Design the rear arm of a camera quadcopter, the same piece for left and right, which carries a motor that lifts with 14 N and sometimes hits the ground. From a datum on the centreline, x sideways and y aft, the motor's axis is at (85, 72.5), with four M3 screws on a 16 mm circle and a shaft screw that stands 0.7 mm below the motor's face; the root lies between two plates 6 mm apart, on M3 screws at (11, 9) and (12, -1.5), and meets the other rear arm at x = 0 and the front arm at y = -32. A third M3 screw at (10, -16) stays in place when the arm is pulled out sideways; three motor wires run along the top under a cover whose legs stand 3.6 to 4.9 mm off the arm's middle line, a soft guard will be shaped to the motor pad, and 2,000 arms are needed a year.

An arm that serves both sides has to be flat and alike on both faces, so I mill it right through from 6 mm 7075 aluminium, tumble it and anodise it. Turned over, it is the other hand.

The shank widens from 13 mm near the motor toward 15 mm at the root. Its two windows are 7 mm wide at first and narrow to 3.5, following the bending moment. The highest stress on the plain section is 14 x 77 / (10.9 x 6² / 6) = 16.5 MPa, so the shank yields only at about 430 N. The windows stay inside the cover's legs, which stand on solid metal.

The standing screw gets a 3.5 mm notch, open toward the centreline, with rounded lips that lead it in. The root stops 0.05 mm short of each line where it meets a neighbour, so the arms can be slid in. A 7 mm hole clears the shaft screw. Three more windows lighten the root.

The model, in CadQuery:

```python
"""Rear arm."""

import math
import cadquery as cq

REAR_MOTOR, REAR_SWEEP = (85, 72.5), 49
ARM_T = 6
M3_CLEAR = 3.2
STACK_Y, STACK_PITCH = -26, 20  # the 20 x 20 M3 board pattern
POST_X = 12
MID_POST_Y = -1.5
REAR_ARM_SCREWS = [(11, 9)]
POCKET_R = 1.7
MOTOR_CIRCLE, SHAFT_RELIEF = 16, 7  # the "16 x 16" pattern of 2207 motors: four M3 on a 16 mm circle
PAD_EDGE = [(10.4, 10.6, 4.5), (0, 9.6, 14), (-9.4, 10.6, 5), (-15, 6.5, 4)]  # along the arm from the motor, across
ARM_ROOT_W, ROOT_X, BUTT_Y, BUTT_PLAY = 15, 18.5, -32, 0.05
NOTCH_W, NOTCH_LEAD_IN = 3.5, 1  # an arm slides off its stack screw sideways, once that is eased and its own two screws are out
REAR_ROOT = [(7, 14.5, 1.5), (7, 5, 2), (BUTT_PLAY, 3, 1), (BUTT_PLAY, BUTT_Y + BUTT_PLAY, 1), (ROOT_X, BUTT_Y + BUTT_PLAY, 1)]
SHANK_WINDOWS = [(11, 44, 7, 7), (46, 79, 7, 3.5)]  # from and to, measured from the motor's axis, and the width at each end
FLARE_WINDOW = (84, 93, 6, 6)  # in a rear arm, under the wire sleeve
REAR_ROOT_WINDOWS = [[(2, -30), (16.5, -30), (16.5, -20), (2, -20)], [(2, -12), (15.5, -12), (15.5, -5), (8.5, -5), (8.5, 3), (2, 1.5)]]  # between the plates


def profile(corners):
    """A plate of the arm's thickness from corners with radii."""
    points = [(x, y) for x, y, _ in corners]
    face = cq.Sketch().polygon(points + points[:1])
    for x, y, radius in corners:
        face = face.reset().vertices(cq.selectors.NearestToPointSelector((x, y, 0))).fillet(radius)
    return cq.Workplane("XY").placeSketch(face.reset()).extrude(ARM_T / 2, both=True)


def across(half):
    """An outline from its +y half."""
    return half + [(x, -y, r) for x, y, r in reversed(half)]


def milled(points):
    """An outline with a cutter's radius at every corner."""
    return [(x, y, POCKET_R) for x, y in points]


def pairs(points):
    return [(side * x, y) for x, y in points for side in (1, -1)]


def square(y, pitch):
    return pairs([(pitch / 2, y - pitch / 2), (pitch / 2, y + pitch / 2)])


def polar(radius, angle):
    return radius * math.cos(math.radians(angle)), radius * math.sin(math.radians(angle))


STACK_HOLES = square(STACK_Y, STACK_PITCH)
MOTOR_HOLES = [polar(MOTOR_CIRCLE / 2, angle) for angle in range(45, 360, 90)]
MID_POSTS = pairs([(POST_X, MID_POST_Y)])


def arm_plane(motor, sweep):
    """At the motor's axis, x pointing outward along the arm."""
    return cq.Plane(origin=(*motor, 0), xDir=(*polar(1, sweep), 0), normal=(0, 0, 1))


def arm_flank(motor, sweep, side, x):
    """Where the arm's rear (1) or front (-1) flank crosses x near the root."""
    return x, motor[1] + (x - motor[0]) * math.tan(math.radians(sweep)) + side * ARM_ROOT_W / 2 / math.cos(math.radians(sweep))


def arm(motor, sweep, root, holes, stack_hole, shank_windows, root_windows=()):
    """A flat arm about its motor's axis and its own middle plane; turned over, it serves the other side."""
    def local(x, y):
        return arm_plane(motor, sweep).toLocalCoords(cq.Vector(x, y, 0)).toTuple()[:2]

    pad, mouth = across(PAD_EDGE), local(0, stack_hole[1])
    part = profile(pad[:len(PAD_EDGE)] + [(*local(x, y), r) for x, y, r in root] + pad[len(PAD_EDGE):])

    # the notch for the stack screw, open toward the craft's middle
    notch = (
        cq.Workplane("XY")
        .center(*mouth)
        .slot2D(STACK_PITCH + NOTCH_W, NOTCH_W, -sweep)
        .extrude(ARM_T, both=True)
    )
    near_mouth = cq.selectors.BoxSelector(
        (mouth[0] - NOTCH_W, mouth[1] - NOTCH_W, -1),
        (mouth[0] + NOTCH_W, mouth[1] + NOTCH_W, 1),
    )
    part = part.cut(notch).edges("|Z").edges(near_mouth).fillet(NOTCH_LEAD_IN)

    for start, end, outer_w, inner_w in shank_windows:
        part = part.cut(profile(across(milled([(-start, outer_w / 2), (-end, inner_w / 2)]))))
    for window in root_windows:
        part = part.cut(profile(milled([local(x, y) for x, y in window])))

    return (
        part.faces(">Z")
        .workplane(origin=(0, 0, 0))
        .pushPoints([*MOTOR_HOLES, *[local(*hole) for hole in holes]])
        .hole(M3_CLEAR)
        .pushPoints([(0, 0)])
        .hole(SHAFT_RELIEF)
    )


root = [(*arm_flank(REAR_MOTOR, REAR_SWEEP, 1, 26), 4), *REAR_ROOT, (*arm_flank(REAR_MOTOR, REAR_SWEEP, -1, ROOT_X), 4)]

result = arm(REAR_MOTOR, REAR_SWEEP, root, [*REAR_ARM_SCREWS, MID_POSTS[0]], STACK_HOLES[2], [*SHANK_WINDOWS, FLARE_WINDOW], REAR_ROOT_WINDOWS)
```
